A kitchen shelving unit stands on four steel tube posts of 25.4 mm outside diameter, and this part joins the lower end of each post to a levelling foot, an M10 × 30 mm stud on a flat shoe 25.4 mm across that must wind out at least 8 mm. The post's end is bored to 22.8 mm (H8) for a depth of 16 mm, with a 0.2 mm chamfer at the mouth; above that the raw bore may be as small as 21.8 mm. On an uneven floor two feet across a diagonal can carry the whole loaded unit, 3,300 N each, and the part must neither drop out when the unit is lifted nor turn when the foot is wound, on floors mopped daily, with 20,000 needed a year.

The part needs a thread, a bearing face and a grip in the bore. A zinc die casting gives all three, with only the M10 hole to drill and tap; a cored hole, 7.7 mm at the flange, leaves little to cut.

A 2 mm flange as wide as the post takes the load. The post's end bears on about 84 mm², so 3,300 N gives 39 MPa. The body is 20 mm long, so a 30 mm stud winds out 10 mm with the whole thread still engaged.

Six fins, 14 mm long, grip the bore. They are cast 23.1 mm across, 0.30 mm over the seat, and narrow to 0.7 mm or less at the crest so that they give as the part is driven in. Over their last 2.5 mm they fall away 0.6 mm a side, which lets the part start straight. The 15 mm hub tapers for draft. With the foot wound out, the flange is no longer backed by the shoe and bends under the post. That load, pull-out and torque must be tested on first castings.

The model, in CadQuery:

```python
"""Foot insert. Flanged, tapped hub whose fins are driven into the post's seat; their oversize exceeds the scatter of both."""

from math import radians, tan
import cadquery as cq

POST_D = 25.4
SEAT_D = 22.8
THREAD = 10
FLANGE_T = 2
INSERT_H, HUB_D, CORE_D = 20, 15, 7.7
FINS, FIN_L, FIN_T, FIN_LAND = 6, 14, 1.8, 0.7  # they bite into the post's seat
FIN_TIGHT, FIN_CRUSH = 0.04, 0.11  # a side: what stays tight, and what gives as the casting is driven in
DRAFT, LEAD_IN, LEAD_L = 1, 0.6, 2.5
as_cast = False

lean, crest = tan(radians(DRAFT)), SEAT_D / 2 + FIN_TIGHT + as_cast * FIN_CRUSH
hole = [(CORE_D / 2 + INSERT_H * lean, INSERT_H), (CORE_D / 2, 0)] if as_cast else [(THREAD / 2, INSERT_H), (THREAD / 2, 0)]

sections = []
for z, tip in ((0, crest), (FIN_L - LEAD_L, crest), (FIN_L, crest - LEAD_IN)):
    side = [(x, t / 2 - z * lean) for x, t in ((HUB_D / 2 - FIN_T, FIN_T), (tip - FIN_T, FIN_T), (tip, FIN_LAND))]
    outline = [(x, -y) for x, y in side] + side[::-1]
    sections.append(cq.Wire.makePolygon([cq.Vector(x, y, FLANGE_T + z) for x, y in outline], close=True))
fin = cq.Workplane(obj=cq.Solid.makeLoft(sections, True))

insert = (
    cq.Workplane("XZ")
    .polyline([*hole, (POST_D / 2, 0), (POST_D / 2, FLANGE_T), (HUB_D / 2, FLANGE_T),
               (HUB_D / 2 - 2 * (INSERT_H - FLANGE_T) * lean, INSERT_H)])
    .close()
    .revolve(360, (0, 0, 0), (0, 1, 0))
    .edges(cq.selectors.BoxSelector((-HUB_D, -HUB_D, FLANGE_T - 0.1), (HUB_D, HUB_D, FLANGE_T + 0.1)))
    .edges("%CIRCLE")
    .edges(cq.selectors.RadiusNthSelector(0))  # the hub's root
    .fillet(1)
)
for i in range(FINS):
    insert = insert.union(fin.rotate((0, 0, 0), (0, 0, 1), i * 360 / FINS))

result = insert
```
